A worm gearbox that drives a robot's lift needs a stand inside the welded frame. Datum: the gearbox's output axis, with y toward the driven camshaft and z up, in mm.

- Gearbox base: 60 below the axis, 120 long and 84 wide, with four M8 threads at 80 (along y) by 56. Gearmotor mass about 5.5 kg.
- A roller chain, 686 long, pulls the output toward +y with 1.2 kN under full load, at most 26 above the axis and 75 to the side (+x) of the gearbox's middle. The stand must let the gearbox slide along y to tension it, by at least 3 each way.
- Steel deck, 6 thick: its edge is at y 63 and its top 60 below the axis.
- Steel floor: 138 below the axis. Screws are driven from below, through the floor.
- Both neighbours can be welded to. Indoor use.
- 100 pieces a year.

The deck's top is level with the gearbox's base, so a plate that continues the deck takes the chain's pull straight into its edge. A folded leg carries the other end down to the floor. One laser-cut S235 blank with one bend does both, and is welded at both ends. The butt weld at the deck's edge is ground flush on top, because the gearbox's base reaches y 64, past that edge, when it is slid 4 mm toward the camshaft.

The plate is 6 mm thick like the deck, and 92 mm wide. The chain lifts with its lower run; to be safe I put the pull on the upper one, 89 mm above the plate's middle: 1.2 kN x 89 = 107 N m, which the deck's edge and the leg, 140 mm apart, take as 0.76 kN each. At the front screws, up to 41 mm from the leg, that is 31 N m on a section of 74 x 6 mm beside the slots, or 70 MPa. The chain runs 75 mm beside the gearbox's middle, so its pull also turns the plate in its own plane: 1.2 kN x 75 = 90 N m, on a section modulus of 6600 mm3 beside the slots, adds at most 14 MPa. That makes 84 MPa, against a yield of 235 MPa.

Four slots of 17 x 9 mm let the M8 screws move 4 mm each way. Moving the gearbox 4 mm takes up 8 mm of chain, 1.2% of its length. The leg stands 80 mm in front of the axis, so the bend ends before the base begins.

The part in build123d (millimetres):

```python
"""Stool. Carries the worm gearbox; its slots tension the drive chain.

The origin is the robot's, on the ground under its middle, with z up. The gearbox's output axis runs along x at y 174, z 166; the gearbox's middle is at x 124.
"""

import math
from build123d import *

THICK = 6
THICK_BEND = 8
PAN_Z = 24
PAN_T = 4
DECK_Z = 100
DECK_START = 237
FLOOR = PAN_Z + PAN_T
DECK = DECK_Z + THICK
CHAIN_PITCH = 9.525
TIMING_TEETH, TIMING_LINKS, WHEEL_TEETH, PINION_TEETH, DRIVE_LINKS = 22, 182, 39, 17, 72
CHAIN_SLACK = 1  # the timing chain, a second one that joins the robot's two camshafts, is that much longer than its way round the sprockets
SHAFT_Y = ((TIMING_LINKS - TIMING_TEETH) * CHAIN_PITCH - CHAIN_SLACK) / 4
SHAFT_Z = 172
WORM_X = 124
WORM_FOOT = 60
WORM_W = 92
WORM_BOLTS = (56, 80)
CLEAR = {3: 3.4, 4: 4.5, 5: 5.5, 6: 6.6, 8: 9, 10: 11}  # clearance holes


def grid(size, centre=(0, 0)):
    return [(centre[0] + i * size[0] / 2, centre[1] + j * size[1] / 2) for i in (-1, 1) for j in (-1, 1)]


def outline(corners):
    """A face through corners (x, y) or (x, y, radius)."""
    points, arcs = [Vector(c[0], c[1]) for c in corners], []
    for k, corner in enumerate(corners):
        here, radius = points[k], corner[2] if len(corner) > 2 else 0
        a, b = (points[k - 1] - here).normalized(), (points[(k + 1) % len(points)] - here).normalized()
        half = math.radians(a.get_angle(b)) / 2
        arcs.append([here + a * radius / math.tan(half), here + (a + b).normalized() * radius * (1 / math.sin(half) - 1), here + b * radius / math.tan(half)] if radius else [here])
    edges = []
    for arc, following in zip(arcs, arcs[1:] + arcs[:1]):
        if len(arc) == 3:
            edges.append(Edge.make_three_point_arc(*arc))
        if (arc[-1] - following[0]).length > 1e-6:
            edges.append(Edge.make_line(arc[-1], following[0]))
    face = Face(Wire(edges))
    return face if face.normal_at().Z > 0 else -face


def beside(corners, gap):
    """The line that runs gap to the left of corners, with its radii grown or shrunk to suit."""
    points = [Vector(c[0], c[1]) for c in corners]
    lefts = [(b - a).normalized().rotate(Axis.Z, 90) for a, b in zip(points, points[1:])]
    line = []
    for corner, point, a, b in zip(corners, points, lefts[:1] + lefts, lefts + lefts[-1:]):
        moved = point + (a + b) * gap / (1 + a.dot(b))
        line.append((moved.X, moved.Y, corner[2] - math.copysign(1, a.cross(b).Z) * gap if len(corner) > 2 else 0))
    return line


def folded(points, thickness, radius):
    """Section of a bent sheet with that inside radius: one face follows points, the metal lies to its left."""
    corners = [points[0]]
    for a, b, c in zip(points, points[1:], points[2:]):
        turns_left = (Vector(*b) - Vector(*a)).cross(Vector(*c) - Vector(*b)).Z > 0
        corners.append((*b, radius + thickness * turns_left))
    corners.append(points[-1])
    return outline(corners + beside(corners, thickness)[::-1])


def pitch_r(teeth):
    return CHAIN_PITCH / 2 / math.sin(math.pi / teeth)


def chain_centres(n1, n2, links):
    centres = links * CHAIN_PITCH / 2
    for _ in range(20):
        a = math.asin((pitch_r(n1) - pitch_r(n2)) / centres)
        centres = (links - n1 * (0.5 + a / math.pi) - n2 * (0.5 - a / math.pi)) * CHAIN_PITCH / 2 / math.cos(a)
    return centres


WORM_Z = DECK + WORM_FOOT
DRIVE_CENTRES = chain_centres(WHEEL_TEETH, PINION_TEETH, DRIVE_LINKS)
DRIVE_TILT = math.asin((SHAFT_Z - WORM_Z) / DRIVE_CENTRES)
WORM_Y = SHAFT_Y - DRIVE_CENTRES * math.cos(DRIVE_TILT)
WORM_SCREWS = grid(WORM_BOLTS, (WORM_X, WORM_Y))

front = round(WORM_Y - WORM_BOLTS[1] / 2 - 40)
with BuildPart() as stool:
    with BuildSketch(Plane.YZ.offset(WORM_X)):
        add(folded([(DECK_START, DECK), (front, DECK), (front, FLOOR)], THICK, THICK_BEND))
    extrude(amount=WORM_W / 2, both=True)
    with BuildSketch(Plane.XY.offset(DECK_Z)):
        with Locations(*WORM_SCREWS):
            SlotOverall(CLEAR[8] + 8, CLEAR[8], rotation=90)
    extrude(amount=THICK, mode=Mode.SUBTRACT)

result = stool.part
```
